- Task: join the two halves of a copper current loop after four ring cores have been threaded onto one half.
- The halves are round copper rods of 30 mm that meet end to end in one line. Each end has a 1.5 mm chamfer.
- Datum: the cores' common centre. The joint lies 180 mm above it, on a leg that leans 26° from vertical. The wound cores reach up to 91 mm and must not be overheated while the joint is made.
- Current: 1,600 A continuous, 40 kA for 4 s, 100 kA peak. The joint should conduct at least as well as the rod.
- Afterwards the loop is cast in epoxy 66 mm thick, centred on the rods. At least 10 mm of resin must cover the joint, which can't be reached again.
- 600 joints a year.

The joint can never be retightened, so it is soldered, not clamped. A plain copper sleeve, turned from tube, holds the two rods in line while induction heats it. Its lower end stays about 59 mm above the cores.

The bore is 30.1 mm, which leaves 0.05 mm all round for the hard solder. The sleeve is 50 mm long. Each rod is lapped by over 2,100 mm² (π × 30 × 22.5), three times its own section of 707 mm².

At the joint the current has two ways: 306 mm² of sleeve (36 over 30.1 mm) and about 570 mm² of soldered end faces. Together that is more than the rod. With 36 mm outside, 15 mm of resin covers the sleeve. All edges have 1 mm chamfers; the inner ones lead the rods in.

The model, in OpenSCAD:

```openscad
// Primary sleeve. Closes the loop once the cores are on; it is hard soldered by induction, clear of them.
// Z = 0 is the sleeve's lower end, not the cores' centre; Z runs up the leaning leg, and the rods meet at Z = 25.

$fn = 96;

BRAZE_GAP = 0.1;
PRIMARY_D = 30;
PRIMARY_SLEEVE = [PRIMARY_D + BRAZE_GAP, 36, 50];  // inside, outside, length

// A tube with all four rims chamfered by edge.
module tube(inside, outside, length, edge) {
    ri = inside / 2;
    ro = outside / 2;
    rotate_extrude()
        polygon([
            [ri + edge, 0],
            [ro - edge, 0],
            [ro, edge],
            [ro, length - edge],
            [ro - edge, length],
            [ri + edge, length],
            [ri, length - edge],
            [ri, edge]
        ]);
}

tube(PRIMARY_SLEEVE[0], PRIMARY_SLEEVE[1], PRIMARY_SLEEVE[2], 1);
```
